Four of these feet carry the corners of a robot's base frame, so 1,200 are needed a year. Each is welded under the end of a hollow rail 160 mm wide, whose underside is 95 mm above the floor. It holds a hollow M20 × 1.5 levelling screw that stands on the concrete, with an M10 floor anchor through its middle. A lock nut 30 mm across flats sits on the screw's upper end and the anchor's nut above it; both are tightened with spanners from the rail's end. The screw's top is 55 mm above the floor and the anchor ends 13 mm higher. Allow 3 kN down on one foot, which covers levelling on four feet and a hard stop of the robot.

The screw needs a thread below and spanner room above it, and a short piece of hollow section gives both. I saw 120 mm from 140 × 60 × 6 mm tube in S235 and weld it with one open end at the rail's end. Its lower wall is then 35 mm above the floor, and the anchor's tip has 21 mm of air under the upper wall.

The M20 × 1.5 hole is tapped through the lower wall, 36 mm from the middle toward the open end. That puts it 24 mm inside the mouth, where spanners reach both nuts. The wall bends between the tube's sides. It ends 24 mm from the hole's middle at the mouth, so I count 24 mm of it on that side and 40 mm on the other. Taking this strip 64 mm wide, less the 20 mm hole, as clamped at the sides, 3,000 × 128 / 8 over 44 × 6² / 6 gives about 180 MPa. The sides give a little, which in a closed frame of 6 mm walls raises it by about a fifth, to some 220 MPa. That is below the steel's 235, but only just. The piece is short enough to be tumbled, which takes off the saw burr.

CAD program (CadQuery, mm):

```python
"""Corner foot."""

import cadquery as cq

# A sawn length of rectangular tube, about the origin along x
width = 140
height = 60
wall = 6
length = 120

JACK_X = 36  # from the middle of a foot toward its open end: a hollow levelling screw, with an anchor through it

bore = (
    cq.Workplane("XY")
    .box(length, width - 2 * wall, height - 2 * wall)
    .edges("|X")
    .fillet(wall)
)

# levelling screw
jack_hole = (
    cq.Workplane("XY", origin=(JACK_X, 0, -height / 2))
    .circle(20 / 2)
    .extrude(wall + 3)
)

result = (
    cq.Workplane("XY")
    .box(length, width, height)
    .edges("|X")
    .fillet(2 * wall)
    .cut(bore)
    .cut(jack_hole)
)
```
